Inside the gearbox, each end of the differential needs a bearing carrier that stands free of the case walls.

Datum: the differential's axis and the gearbox's centre plane.
- Bearing: 55 × 90 × 18, from 39 to 57 mm out. It goes into the carrier first; then both are pressed onto the 55 mm trunnion, with no pressing force through the balls.
- Supports: two posts, 70 mm above and below the axis. Their shoulders are 60 mm out, with 20 mm spigots 5 mm long pointing inward. An M12 bolt comes through each post and reaches to 36 mm.
- Room: the differential turns up to 37 mm out, and a large gear begins at 62 mm. At one end of the differential a further gear turns just ahead of the carrier, from 36 to 56 mm out; its teeth come to 53.75 mm from the axis.

The radial load reaches 13.3 kN in any direction. Everything runs in gear oil. Ten a year.

Only 25 mm lie between the differential and the large gear, so the carrier is a flat 20 mm plate from 40 to 60 mm out. It leaves 3 mm on one side and 2 mm on the other. S355 plate is cut to outline, then the seat and sockets are milled in it.

The bearing seat is 89.99 mm in diameter for a light press and 17.3 mm deep. Behind it, 0.3 mm clear of the outer ring, is a lip with an 82 mm bore. Through that bore a sleeve reaches the inner ring and pushes it onto the trunnion, so the balls are spared.

Sockets of 20 mm, 5.5 mm deep, take the post spigots and fix the position. Threads for the M12 bolts lie behind them.

Beside the seat the wall is 7 mm. Its edge is 52 mm from the axis, 1.75 mm short of the gear ahead, so it can't be made thicker. With 13.3 kN across the 140 mm span, the moment is 13.3 × 140 / 4 = 465 Nm. The two sides, 97 mm apart, share it as 4.8 kN each on 151 mm², about 32 MPa on average.

CAD program (build123d, mm):

```python
"""Bearing bridge. The origin is on the differential's axis, 40 mm out from the gearbox's centre plane; z points outward, and y runs from post to post."""

import math
from build123d import *

LEAD_IN = 0.5
BRIDGE_T = 20
BRIDGE_BORE = 82
BRIDGE_SEAT = (89.99, 17.3)
BRIDGE_SOCKET = 5.5
PILLARS = [(0, -70), (0, 70)]
PILLAR_SPIGOT_D = 20


def outline(corners):
    """A flat face through corners (x, y), or (x, y, radius) where they are rounded."""
    corners = corners[:: 1 if sum(a[0] * b[1] - a[1] * b[0] for a, b in zip(corners, corners[1:] + corners[:1])) > 0 else -1]
    points, parts = [Vector(*c[:2]) for c in corners], []
    for k, p in enumerate(points):
        a, b = (points[k - 1] - p).normalized(), (points[(k + 1) % len(points)] - p).normalized()
        if len(corners[k]) > 2:
            r, half = corners[k][2], math.acos(a.dot(b)) / 2
            parts.append([p + a * (r / math.tan(half)), p + (a + b).normalized() * (r / math.sin(half) - r), p + b * (r / math.tan(half))])
        else:
            parts.append([p])
    edges = []
    for part, following in zip(parts, parts[1:] + parts[:1]):
        edges += [Edge.make_three_point_arc(*part)] if len(part) > 1 else []
        edges += [Edge.make_line(part[-1], following[0])] if (following[0] - part[-1]).length > 1e-6 else []
    return Face(Wire(edges))


def holes(plane, places, d, depth):
    """Holes from a plane along its normal, or against it if depth is negative."""
    add([Solid.make_cylinder(d / 2, abs(depth), Plane(plane.from_local_coords(p), z_dir=plane.z_dir * depth)) for p in places], mode=Mode.SUBTRACT)


def ring(d, bore=0, at=(0, 0)):
    return Pos(*at) * Face(Wire.make_circle(d / 2), [Wire.make_circle(bore / 2)] if bore else [])


def pierced(face, drilled=(), windows=()):
    """A flat face less its windows and its holes, which are (diameter, places)."""
    return face.cut(*windows, *[ring(d, at=p) for d, places in drilled for p in places]).face() if drilled or windows else face


def plate(face, thickness, drilled=(), windows=()):
    with BuildPart() as piece:
        extrude(pierced(face, drilled, windows), thickness, dir=(0, 0, 1))
    return piece.part


def bridge_outline():
    return outline([(52, -48, 40), (52, 48, 40), (22, 96, 20), (-22, 96, 20), (-52, 48, 40), (-52, -48, 40), (-22, -96, 20), (22, -96, 20)])


(d, depth), blank = BRIDGE_SEAT, plate(bridge_outline(), BRIDGE_T, [(BRIDGE_BORE, [(0, 0)]), (12, PILLARS)])
with BuildPart() as bridge:
    add(blank)
    holes(Plane.XY, [(0, 0)], d, depth)
    chamfer(bridge.edges().filter_by(GeomType.CIRCLE).group_by(SortBy.RADIUS)[-1].sort_by(Axis.Z)[0], LEAD_IN)
    holes(Plane.XY.offset(BRIDGE_T), PILLARS, PILLAR_SPIGOT_D, -BRIDGE_SOCKET)

result = bridge.part
```
